- One of four soft links from which a drone's camera head hangs.
- It joins two aluminium plates, each 3.04 mm thick with a 7 mm hole. The holes share an axis, 30° from vertical, and the facing sides are 13 mm apart.
- The lower plate hangs from the upper one, so the link is pulled. Worst load: 8 N, on the rear pair in a 3 g landing.
- A safety wire takes over after about 4 mm of stretch.
- Vibration to keep out: 53 and 107 Hz.
- It must go in by hand and be replaceable without tools.
- Sunlight, dew, -10 to 40 °C.
- 1,600 a year.

Silicone stays soft at -10 °C and stands sunlight. The link is compression moulded in one piece, so there is no bond between rubber and metal to fail.

Each end has a 7 mm neck that fills the plate's hole, and a lip 11 mm across behind it. The upper end carries a thin tail with a bead: the fitter pulls it through the hole, and the lip follows. The lower end has no tail. A hollow, 4.5 mm wide at its mouth, lets that lip fold inward as it is pushed through. The hollow stops 1 mm short of the upper plate, so the upper neck is solid.

The lower neck is the smallest section under load: about 23 mm² carries 8 N, or 0.35 MPa, which silicone stands many times over. The lower lip will give first: since it folds to go in by hand, a hard enough pull also folds it back out. Between the plates the body swells to 19 mm.

The core pin has 1° of draft, and the part is stripped off it. Stiffness, and how well it isolates at 53 and 107 Hz, are to be tested. So is the pull that draws the lower lip out of its hole, which must be well above 8 N.

The model, in CadQuery:

```python
"""Damper."""

import cadquery as cq

MOUNT_T = 3.04
DAMPER_H = 13
DAMPER_R = 9.5
DAMPER_NECK = 7


def damper_skin():
    h, neck, lip = DAMPER_H / 2, DAMPER_NECK / 2, DAMPER_H / 2 + MOUNT_T
    return (
        cq.Workplane("XZ")
        .polyline([
            (5.5, h), (neck, h), (neck, lip), (5.5, lip), (5.5, lip + 0.8), (2, lip + 2.5), (1.7, lip + 11), (2.3, lip + 12), (1.5, lip + 14), (0, lip + 14),
            (0, -lip - 2), (4, -lip - 2), (5.5, -lip - 0.8), (5.5, -lip), (neck, -lip), (neck, -h), (5.5, -h),
        ])
        .threePointArc((DAMPER_R, 0), (5.5, h))
        .close()
        .revolve(360, (0, 0, 0), (0, 1, 0))
    )


def damper_room():
    """A straight hollow"""
    z0, z1 = -DAMPER_H / 2 - MOUNT_T - 2, DAMPER_H / 2 - 1
    return cq.Workplane("XY", origin=(0, 0, z0)).circle(4.5 / 2).extrude(z1 - z0, taper=1)


damper = damper_skin().cut(damper_room())

result = damper
```
